Please design the cover for the top of a round floor robot; 200,000 a year. Datum: the body's centre, y forward, heights from the floor.

The deck is flat at 75 mm. In front it ends at 152.5 mm radius, and a moving bumper passes below and ahead of the cover, whose edge must lie at 160 to 163 mm radius. The deck has a 3.1 mm hole at (120, 60), a 3.1 mm slot along x at (−120, 60) and 4.6 mm holes at (±90, −115), all 2 mm deep.

A turret 76.7 mm across rises at (0, 30). Its laser looks out from 79 mm up, so stay below that. Straight ahead of it, centred on x = 0, a key pad lies between radii of 67 and 82 mm about the turret, 53 wide with 2.5 mm corners. Its top is at 76.6 mm, and its flange, 1.5 mm wider with its top at 74.8, must be trapped. Fingers should find the keys easily. A thumb may press the front edge with 30 N over 50 mm.

This is a visible skin that carries little, so I mould it in ABS as a disc 324 mm across and 2.5 thick. The top lies at 77.5 mm, below the laser's view, with a 1.5 mm chamfer round the edge.

A channel 84 mm wide and 1 deep leads from the front edge to the keys and fades out beside the turret. It guides the finger, and leaves the keys 0.1 proud of its floor. There the panel is 1.5 thick. The thumb's 30 N on the 9.5 mm overhang gives 285 / (50 × 1.5² / 6) = 15 MPa, which ABS stands.

The turret's hole is 77.4 mm, a gap of 0.35 all round. The key opening has 0.3, so the flange stays trapped. Four 3 mm pegs drop into the deck: one locates, one clocks in the slot, and the rear two have 0.8 of float for uneven shrinkage. The flat underside takes adhesive tape.

The model, in CadQuery:

```python
"""Top panel."""

import math
import cadquery as cq

DECK_Z = 73
PANEL_Z = 75
TOP_Z = 77.5
PANEL_R, PANEL_CHAMFER, TURRET_CHAMFER = 162, 1.5, 0.8
CHANNEL_W, CHANNEL_SLOPE, CHANNEL_DEPTH, CHANNEL_FROM, CHANNEL_FULL = 84, 4, 1, 42, 85
PANEL_PEGS, PANEL_PEG = [(120, 60), (-120, 60), (90, -115), (-90, -115)], 3
KEY_W, KEY_R0, KEY_R1, KEY_CORNER = 53, 67, 82, 2.5  # the arcs are concentric with the turret
TURRET = (0, 30)
TURRET_R = 38


def key_cutter(by=0):
    x, r0, r1 = KEY_W / 2 + by, KEY_R0 - by, KEY_R1 + by
    y0, y1 = math.sqrt(r0**2 - x**2), math.sqrt(r1**2 - x**2)
    return (
        cq.Workplane("XY", origin=(*TURRET, PANEL_Z))
        .moveTo(-x, y0)
        .threePointArc((0, r0), (x, y0))
        .lineTo(x, y1)
        .threePointArc((0, r1), (-x, y1))
        .close()
        .extrude(TOP_Z - PANEL_Z)
        .edges("|Z")
        .fillet(KEY_CORNER + by)
    )


half, floor = CHANNEL_W / 2, TOP_Z - CHANNEL_DEPTH
section = [(TOP_Z + CHANNEL_DEPTH, half + CHANNEL_SLOPE), (floor, half - CHANNEL_SLOPE), (floor, CHANNEL_SLOPE - half), (TOP_Z + CHANNEL_DEPTH, -half - CHANNEL_SLOPE)]
channel = (
    cq.Workplane("ZX", origin=(0, CHANNEL_FULL, 0))
    .polyline(section)
    .close()
    .extrude(PANEL_R + 1 - CHANNEL_FULL)
)
fade = cq.Solid.extrudeLinear(
    channel.faces("<Y").val(), cq.Vector(0, CHANNEL_FROM - CHANNEL_FULL, CHANNEL_DEPTH * 1.05)
)  # it fades out beside the turret

panel = (
    cq.Workplane("XY", origin=(0, 0, PANEL_Z))
    .circle(PANEL_R)
    .moveTo(*TURRET)
    .circle(TURRET_R + 0.7)
    .extrude(TOP_Z - PANEL_Z)
)
panel = panel.faces(">Z").edges(cq.selectors.RadiusNthSelector(-1)).chamfer(PANEL_CHAMFER)
panel = panel.faces(">Z").edges(cq.selectors.RadiusNthSelector(0)).chamfer(TURRET_CHAMFER)
panel = panel.cut(channel).cut(cq.Workplane(obj=fade)).cut(key_cutter(0.3))

pegs = (
    cq.Workplane("XY", origin=(0, 0, DECK_Z))
    .pushPoints(PANEL_PEGS)
    .circle(PANEL_PEG / 2)
    .extrude(PANEL_Z - DECK_Z)
)

result = panel.union(pegs)
```
